Behind a vehicle's tail sits a hollow step that carries three push buttons and a bumper. This is its underside. Datum: the tail panel's outer face on the centre line; x across, y to the rear.

- Welds to a root plate whose rear face is at y 6, and to a rear wall whose inner face is at y 87.
- Stands under two side walls of 2 mm sheet. The middle of each runs through x 98, y 6 and 18; then x 175, y 64; x 260, y 64; x 260, y 87, and the same mirrored.
- The top sheet's middle lies 36 mm above this one's.
- Buttons in the top at x -124, -68 and 124, y 61. Their 29 mm ring nuts are fitted from below, after welding.
- The bumper's lead, with a plug 9 mm square, passes at x 36, y 44.
- A person of 800 N may stand at x 220, y 79.
- Wet floors; 100 a year.

A foot near the corner twists the step more than it bends it: 800 × 220 = 176 N m. Only a closed box carries that in thin sheet. At the narrow root, 196 mm wide and 36 high, the shear is 176,000 / (2 × 7,056 × 2) = 6 MPa, so 2 mm S235 is ample here.

The outline ends on the middle of the side walls. That leaves a 1 mm step along each side wall as a corner for the weld, and the laser cuts it in one pass with no bends.

Each button gets a 38 mm hole below it. The 29 mm nut and a tool pass through, and a standard plug then keeps water out. All three holes lie in the wide rear part, away from the root, where the box is narrowest. A 14 mm hole with a slit grommet takes the lead, plug and all.

CAD program (OpenSCAD, mm):

```openscad
/* Apron floor: the underside of the step. The tail panel's outer face lies on y = 0 and the rear is toward -y, so the brief's y 61 is -61 here.
x runs to the right as seen from behind, z runs up, and the lower face lies on z = 0. */

$fn = 96;

LEAD_HOLE = 14;
APRON_T = 2;
APRON_DEPTH = 89;
ROOT_T = 6;
APRON_PLAN = [[98, ROOT_T], [98, 18], [175, 64], [260, 64], [260, APRON_DEPTH - APRON_T]];  // half width and reach of the side wall's middle
APRON_LEAD = 36;
FLOOR_LEAD = 44;
HAND_HOLE = 38;
STOP_X = 124;
RESET_X = -68;
BUTTONS_OUT = 61;  // two buttons at -STOP_X and STOP_X, one at RESET_X, all BUTTONS_OUT behind the tail panel

APRON_BUTTONS = [for (x = [-STOP_X, RESET_X, STOP_X]) [x, -BUTTONS_OUT]];

// An outline that is the same on both sides of x = 0; right: its corners as [half width, reach].
module plan_view(right, radius) {
    corners = [for (p = right) [p[0], -p[1]]];
    mirrored = [for (i = [len(corners) - 1 : -1 : 0]) [-corners[i][0], corners[i][1]]];
    // rounds inner and outer corners alike
    offset(r = -radius)
        offset(r = 2 * radius)
            offset(delta = -radius)
                polygon(concat(corners, mirrored));
}

// Top and floor end on the middle of the walls, which leaves an open corner for the weld.
module apron_plan() {
    last = len(APRON_PLAN) - 1;
    plan_view(concat(
        [[APRON_PLAN[0][0], 0]],
        [for (i = [1 : last - 1]) APRON_PLAN[i]],
        [[APRON_PLAN[last][0], APRON_DEPTH + 2 * APRON_T]]
    ), 1.5 * APRON_T);
}

half = APRON_PLAN[len(APRON_PLAN) - 1][0];
reach = APRON_PLAN[len(APRON_PLAN) - 1][1];

linear_extrude(height = APRON_T)
    difference() {
        intersection() {
            translate([-half, -reach])
                square([2 * half, reach - ROOT_T]);
            apron_plan();
        }
        for (p = APRON_BUTTONS)
            translate(p)
                circle(d = HAND_HOLE);  // each button's nut goes in here
        translate([APRON_LEAD, -FLOOR_LEAD])
            circle(d = LEAD_HOLE);
    }
```
